A 44 mm motor pulley drives this part through an 8 × 5 mm V-belt at about 5 to 1, and this part turns the crank of a shaker table at up to 400 rpm with 100 W. It sits on a 16 mm shaft end, 21 mm long, below a 20 mm shoulder, with a 5 × 5 × 16 mm key sunk 3 mm into the shaft on the crank pin's side, and an M6 screw with a 24 mm washer clamps it from below; taking the shoulder as datum, the belt runs 14 mm down, and fixed stud ends hang 3 mm down at 101 mm from the axis. Its underside carries, opposite the key, a 20 mm thick half-disc balance weight of 110 mm radius, which pulls outward with 240 N and is held by two M8 × 35 screws, 45 mm toward the weight's middle and 45 mm to either side. We need 400 a year.

Ratio and balance weight settle this pulley. With the belt's working line about 2 mm inside the rim, a diameter of 204 mm gives (204 − 4) / (44 − 4) = 5.

It is turned from aluminium bar, with hub, groove and bore cut in one chucking so that the belt runs true. The groove is 7 mm deep with 36° between its flanks; the 5 mm belt wedges on them and never touches the bottom.

The disc is 16 mm thick, so the weight's M8 screws get 15 mm of thread in aluminium. A 40 mm hub rises 6 mm above it to the shoulder, which keeps the rim 3 mm below the stud ends. The pulley is 22 mm long on a 21 mm seat, so the washer clamps the pulley and not the shaft.

At 2.4 N m the key presses with 300 N, under 15 MPa on the keyway's side.

The model, in build123d:

```python
"""Pulley. z runs up from the belt's mid-plane, so the shaft's shoulder is at z = 14; the key is on +x."""

from math import radians, tan
from build123d import *

UP = (0, 0, 1)
SIDES = (-1, 1)
CUT = Mode.SUBTRACT
SEAT_D = 16
KEY = (5, 16)
KEYWAY = SEAT_D / 2 + 2.3
PULLEY_D = 204
PULLEY_T = 16
PULLEY_HUB = (40, 14)
BELT_W = 8
GROOVE_H = 7
FLANK = 18
WEIGHT_HOLES = [(-45, s * 45, 0) for s in SIDES]


def on(point, way=UP):
    """The place at a point whose z runs along a way."""
    return Plane(point, z_dir=way).location


def block(x, y, z, mode=Mode.ADD):
    """A box between two values on each axis."""
    with Locations((sum(x) / 2, sum(y) / 2, sum(z) / 2)):
        Box(*(abs(b - a) for a, b in (x, y, z)), mode=mode)


def holes(d, points, way=UP, reach=12):
    """Holes that reach to both sides of their points."""
    with Locations(*[on(p, way) for p in points]):
        Cylinder(d / 2, 2 * reach, mode=CUT)


def turned(points):
    """A solid of revolution about z through (radius, z) points."""
    with BuildPart() as part:
        with BuildSketch(Plane.XZ):
            Polygon(*points, align=None)
        revolve(axis=Axis.Z)
    return part.part


def groove(d, deep=GROOVE_H):
    """(radius, z) of a V from the rim of a pulley inward and back."""
    root = BELT_W / 2 - deep * tan(radians(FLANK))
    return [(d / 2, -BELT_W / 2), (d / 2 - deep, -root), (d / 2 - deep, root), (d / 2, BELT_W / 2)]


with BuildPart() as part:
    r, z, (hub, end) = PULLEY_D / 2, PULLEY_T / 2, PULLEY_HUB
    add(turned([(SEAT_D / 2, -z), (r, -z), *groove(PULLEY_D), (r, z), (hub / 2, z), (hub / 2, end), (SEAT_D / 2, end)]))
    block((0, KEYWAY), (-KEY[0] / 2, KEY[0] / 2), (-z, end), CUT)
    holes(8, WEIGHT_HOLES)

result = part.part
```
